This shaft carries a robot's swinging wheel arm and also drives the belt inside it. From the face of the outer bearing, which stands 1.7 mm proud of the arm, it passes inward through 6 mm bores in this order: bearing 4 mm, toothed pulley with a 0.5 mm flat in its bore 7.4, bearing 4, spacer 3.2, two hull bearings with their spacer 23.2, shim 1, pulley with a set screw 12, and an M6 lock nut 7 mm high. The nut clamps them all at 2.5 Nm and is reached from inside the hull, while only the outer end can be held. The worst turn bends the shaft with 4 Nm between arm and hull, the drive peaks at 1.5 Nm, and four are needed a year.

The stack is 54.8 mm long, and with the nut 61.8 mm. A 65 mm shank leaves 3.2 mm of thread showing. I turn it from 420 stainless steel, to 5.99 mm so that the bearings slide on.

The domed head is 10.5 mm across. A raised land of 7.2 mm under it touches only the bearing's inner ring. A slot 1.6 mm wide in the head takes a screwdriver while the nut is tightened.

One milled flat, 0.5 mm deep, runs from 2.5 mm below the head to the tip. It turns the first pulley and seats the other's set screw. The last 13.5 mm are turned slightly smaller, so the thread doesn't scrape the bearings.

Counting only the 5.5 mm left at the flat, 4 Nm gives 4,000 / 16.3 = 245 MPa. The nut's pull adds about 2,100 N / 23.8 mm² = 88 MPa, and the drive's 1.5 Nm a shear of 1,500 / 32.7 = 46 MPa. Together they make √(333² + 3 × 46²) = 342 MPa. Annealed 420 yields near 345 MPa, so almost no margin is left.

The shaft also turns under this load, so the 245 MPa reverses with every revolution. Turned from annealed 420, of 655 MPa tensile strength, it stands about 0.4 × 655 = 262 MPa of that, and under the nut's pull 262 × (1 - 88 / 655) = 227 MPa. It would crack in time. It must therefore be turned from 420 bar already hardened and tempered to at least 800 MPa tensile and 600 MPa yield, which stands 320 × (1 - 88 / 800) = 285 MPa. The worst turn still has to be tested, over many revolutions.

The part in CadQuery (millimetres):

```python
"""Pivot shaft. A screwdriver holds it by the slot while its lock nut is tightened, to 2.5 Nm."""

import math

import cadquery as cq

EDGE = 0.3
HULL_W = 240
OUTER_X = HULL_W / 2
TUBE = 12
TUBE_WALL = 1.5
ARM_X = 134
BOSS_L = 19
BOSS_FLANGE = (24, 2)
LOCK_NUTS = {3: 4, 4: 5, 6: 7}
SHAFT_D, SHAFT_FLAT, FLAT_START, SHAFT_THREAD = 6, 0.5, 2.5, 12  # the flat drives the first pulley and seats the other's set screw
THREAD_D, THREAD_L = SHAFT_D - 0.02, SHAFT_THREAD + 1.5  # the tip, with its run-out, is turned under the fit
SHAFT_FIT = SHAFT_D - 0.01
SPACER_BORE = SHAFT_D + 0.1
HEAD_D, HEAD_H, SHAFT_TIP = 10.5, 2.8, 3  # the domed head, and how far the tip stands out of the nut
HEAD_SLOT = (1.6, 1.4)  # width and depth of the screwdriver slot in a pivot shaft's head
LAND_D, LAND_H = 7.2, 0.3  # a step that bears on a bearing's inner ring only
BEARINGS = {"arm": (12, 4, 13.6, 0.8), "hull": (13, 5, 15, 1.1)}  # MF126 and F686: outside, width, flange and its thickness
TUBE_ROOM = TUBE - 2 * TUBE_WALL
ARM_PULLEY_L = TUBE_ROOM - 2 * BEARINGS["arm"][3]  # the bearings' flanges lie inside the tube, and the pulley holds them apart
ARM_BEARING_FACE = ARM_PULLEY_L / 2 + BEARINGS["arm"][1]
SIDE_PULLEY_L = 12
SHIM = (SPACER_BORE, 8, 1)
HULL_BEARING_X = (OUTER_X - BOSS_L - BEARINGS["hull"][3], OUTER_X + BOSS_FLANGE[1] + BEARINGS["hull"][3])  # their far faces
BELT_X = HULL_BEARING_X[0] - SHIM[2] - SIDE_PULLEY_L / 2
PIVOT_SHAFT_L = round(ARM_X + ARM_BEARING_FACE - BELT_X + SIDE_PULLEY_L / 2 + LOCK_NUTS[6] + SHAFT_TIP)
HEAD_RIM = 0.8  # below the dome
DOME_R = ((HEAD_D / 2) ** 2 + (HEAD_H - HEAD_RIM) ** 2) / (2 * (HEAD_H - HEAD_RIM))


def shank(length):
    """(radius, z) from a shaft's tip to the rim of its head; Z = 0 bears on the first bearing."""
    return [(THREAD_D / 2 - 0.7, -length), (THREAD_D / 2, 0.7 - length), (THREAD_D / 2, THREAD_L - length), (SHAFT_FIT / 2, THREAD_L + EDGE - length),
            (SHAFT_FIT / 2, 0), (LAND_D / 2, 0), (LAND_D / 2, LAND_H), (HEAD_D / 2, LAND_H), (HEAD_D / 2, LAND_H + HEAD_RIM)]


def headed_shaft(length):
    """A bolt with a domed head, a fitted shank with a flat, and M6 at its tip: its nut clamps inner rings, spacers and pulleys into one."""
    outline, crown = shank(length), (0, LAND_H + HEAD_H)
    half = math.asin(HEAD_D / 2 / DOME_R) / 2
    on_dome = (DOME_R * math.sin(half), crown[1] - DOME_R * (1 - math.cos(half)))
    flat = (
        cq.Workplane("XY")
        .box(1, SHAFT_D, length, centered=(False, True, False))
        .translate((SHAFT_D / 2 - SHAFT_FLAT, 0, -FLAT_START - length))
    )
    return (
        cq.Workplane("XZ")
        .moveTo(0, -length)
        .polyline(outline, includeCurrent=True)
        .threePointArc(on_dome, crown)
        .close()
        .revolve(360, (0, 0, 0), (0, 1, 0))
        .cut(flat)
    )


slot = (
    cq.Workplane("XY")
    .box(HEAD_SLOT[0], HEAD_D, HEAD_SLOT[1], centered=(True, True, False))
    .translate((0, 0, LAND_H + HEAD_H - HEAD_SLOT[1]))
)
shaft = headed_shaft(PIVOT_SHAFT_L).cut(slot)

result = shaft
```
